This arm carries the small wheel that stops a mower from tipping backwards. Datum is its pivot axis, 166 mm above ground; x runs to the rear, z up.

At the pivot it joins a 14 mm cross pin. Its rear end joins a swivel sleeve, 15 mm in diameter, upright at x 144, from z -25 to -6. At rest the arm leans on an 8 mm stop pin at x -0.6, z 19.7. After 10 degrees of upward swing it must meet the bracket's back plate, whose face is at x -16.4 where they meet. A return spring hooks over it 44 mm from the pivot, measured along the arm.

Between pivot and sleeve hangs the body's skirt, at x 77, with a slot 24 mm wide up to z -14; the arm passes under it. A head-on bump pushes the skirt up to 15 mm to the rear. The wheel pushes up with 120 N at x 174. Outdoors, wet. 1,000 a year.

The load puts 120 × 0.174 = 21 N m on the arm at its pivot. In an 8 mm rod that is 415 MPa, too much for S355, so I use 42CrMo4. It is bent soft, welded to pin and sleeve with preheat, then hardened, tempered and zinc plated as one.

The rod runs through the cross pin and ends 22 mm beyond the pivot axis. This stub works both stops: the stop pin at rest, the back plate at full swing, where it presses with about 1.3 kN.

From the pivot the rod drops steeply, turns at 12 mm radius in front of the skirt and climbs under it at 29 degrees. It clears the skirt by about 24 mm at rest and 14 mm at full swing while the body is still. The head-on bump sets this shape: a rod that dipped lower and climbed steeply close behind the skirt would be struck after about 7.5 of the 15 mm at full swing. This one keeps about 5 mm there, of which its own bending under 120 N takes about 3 mm. It can't pass lower under the skirt, because the wheel turns forward beneath it when the mower backs up. The wheel is 100 mm across, with its axle at z -91 and 30 mm off the swivel axis, and clears the rod by about 2.5 mm. With the mower level, the arm's lowest point is about 97 mm above ground. The last stretch is level and meets the sleeve squarely at z -18. Only about 7 mm of it is left after the bend, so the rod is bent overlong and then sawn to length. Everything lies in one plane, so a simple bender makes it.

The model, in FreeCAD:

```python
"""Tail arm. The origin is on the ground, 154 mm in front of the pivot axis and 166 mm below it."""

import math

import FreeCAD as App
import Part
from FreeCAD import Vector

TAIL_D = 8
TAIL_BEND = 12
TAIL_X = 298
TAIL_ARM = [(144.3, 0, 186), (187.5, 0, 96), (282, 0, 148), (TAIL_X - 6.3, 0, 148)]  # it climbs between the bumped skirt and the wheel turned forward


def bent_rod(corners, d, radius):
    points = [Vector(*c) for c in corners]
    edges = []
    start = points[0]
    for before, corner, after in zip(points, points[1:], points[2:]):
        u = (before - corner).normalize()
        v = (after - corner).normalize()
        half = u.getAngle(v) / 2
        setback = radius / math.tan(half)
        bend_start = corner + u * setback
        bend_end = corner + v * setback
        bend_mid = corner + (u + v).normalize() * (radius / math.sin(half) - radius)
        edges.append(Part.LineSegment(start, bend_start).toShape())
        edges.append(Part.Arc(bend_start, bend_mid, bend_end).toShape())
        start = bend_end
    edges.append(Part.LineSegment(start, points[-1]).toShape())
    path = Part.Wire(edges)
    profile = Part.Wire(Part.makeCircle(d / 2, points[0], points[1] - points[0]))
    return path.makePipeShell([profile], True, False)


def make_tail_arm():
    return bent_rod(TAIL_ARM, TAIL_D, TAIL_BEND)


result = make_tail_arm()
Part.show(result)
```
